- Holds one end of an air shock in an artificial foot; there is one at each end of the shock.
- The shock's eye has a bronze bush of 8 mm bore, 12.7 mm wide, and turns a few degrees on the pin at each step.
- The eye sits in a 13 mm gap between two aluminium lugs with 8 mm bores. The lugs' outer faces are 40 mm apart.
- Worst load: 5.7 kN, across the pin.
- The pin must not turn in the lugs, yet a fitter must be able to take it out with hand tools when the shock is changed.
- Beside the lugs there are 4 mm to the next moving part on each side.
- Wet and muddy; 300 a year.

Service rules out a press fit here, so the pin slides in and is clamped. It is 39.6 mm long, 0.2 mm short of each outer face. A flanged M5 screw in each end therefore bears on the lug before it meets the pin, and the two screws hold the pin still between the lugs. Their heads stay within the 4 mm beside them.

The bush rubs on it in wet grit, so I turn it from stainless 420, harden it and grind it to 7.97 mm. Both bores are 8 mm, which fixes the diameter, and strength allows it. The threads are 12 mm deep, and their drilled run-out passes the lug's face. There 36 mm² of steel remain, and half the load, 2.85 kN, shears it with about 80 MPa. The middle, where it bends most, stays solid.

CAD program (CadQuery, mm):

```python
"""Eye pin."""

import math
import cadquery as cq

LEAD = 0.4  # chamfer on the pin's ends
RUNNING = 0.03  # comes off a pin
DRAW = 0.2  # a clamped pin ends so far inside its stack
PITCH = {3: 0.5, 4: 0.7, 5: 0.8, 6: 1, 8: 1.25}
TAP_DRILL = {3: 2.5, 4: 3.3, 5: 4.2, 6: 5, 8: 6.8}
RUN_OUT = 3  # pitches of drilled hole under a thread
DRILL_POINT = 140
PIN_THREAD = {5: 12, 6: 13, 8: 14}  # depth in the pins' ends
CORE_W = 40  # across the lugs' outer faces
EYE_PIN_D = 8


def revolved(profile):
    """The solid that a (radius, z) profile sweeps about z."""
    return cq.Workplane("XZ").polyline(profile).close().revolve(360, (0, 0, 0), (0, 1, 0))


def drilled_depth(thread, depth):
    return depth + RUN_OUT * PITCH[thread]


def tapped(thread, depth):
    """A blind tapped hole with its drilled run-out, down from z = 0."""
    core, floor = TAP_DRILL[thread] / 2, drilled_depth(thread, depth)
    point = core / math.tan(math.radians(DRILL_POINT / 2))
    return revolved([(0, 0), (0, -floor - point), (core, -floor), (core, -depth), (thread / 2, -depth), (thread / 2, 0)])


d = EYE_PIN_D - RUNNING
length = CORE_W - 2 * DRAW
thread = 5

hole = tapped(thread, PIN_THREAD[thread]).translate((0, 0, length / 2))

result = (
    cq.Workplane("XY")
    .circle(d / 2)
    .extrude(length / 2, both=True)
    .faces("<Z or >Z")
    .edges()
    .chamfer(LEAD)
    .cut(hole)
    .cut(hole.mirror("XY"))
)
```
